Between the two halves of a magnetic coupling, this part closes the bottom of a vacuum chamber, so that a rotor can be driven with no shaft through the wall. It lies against a flat face with a 72 mm opening and an 80 x 3 mm O-ring in a groove that ends at 88 mm diameter, and four M4 screws, 84 x 62 mm apart about the same centre, clamp it there together with the motor's bracket. Magnet discs of 60 mm diameter turn at up to 1,600 rpm with their faces 4.5 mm apart, centred on it; full air pressure, 0.101 MPa, acts from below, water and ethanol vapour from above, and 400 are needed a year.

Every millimetre here weakens the coupling, so the part is a flat plate, 1.5 mm thick, with 1.5 mm of air left on each side.

Taken as freely supported round the 72 mm opening, it bows 0.7 x 0.101 x 36⁴ / (193,000 x 1.5³) = 0.18 mm, a small part of the air gap. The stress is 1.24 x 0.101 x (36 / 1.5)² = 72 MPa, about a third of the yield of stainless 304.

The metal must let the field pass. It must also conduct poorly, because the magnets sweep past it and induce currents that brake them. Stainless 304 does both and stands the vapour; aluminium would brake far harder.

The outline is a 118 mm circle, laser cut, which leaves 4.5 mm of metal outside the screw holes. The 4.5 mm holes begin 50 mm from the centre, and the O-ring's groove ends at 44 mm, so no screw lies within the vacuum. The plate is passivated after tumbling.

CAD program (build123d, mm):

```python
"""Closure plate."""

from build123d import *

SHEET = 1.5
CLEAR = {2: 2.4, 3: 3.4, 4: 4.5, 5: 5.5, 6: 6.6}
CLOSURE_R = 59
WELL_SCREWS = [(x, y) for x in (-42, 42) for y in (-31, 31)]
ON_BASE = (Align.CENTER, Align.CENTER, Align.MIN)


def punch(d, places, reach=8):
    """Cuts round holes through the sheet at these places."""
    if places:
        with Locations(*places):
            Cylinder(d / 2, reach, mode=Mode.SUBTRACT)


with BuildPart() as plate:
    Cylinder(CLOSURE_R, SHEET, align=ON_BASE)
    punch(CLEAR[4], WELL_SCREWS)

result = plate.part
```
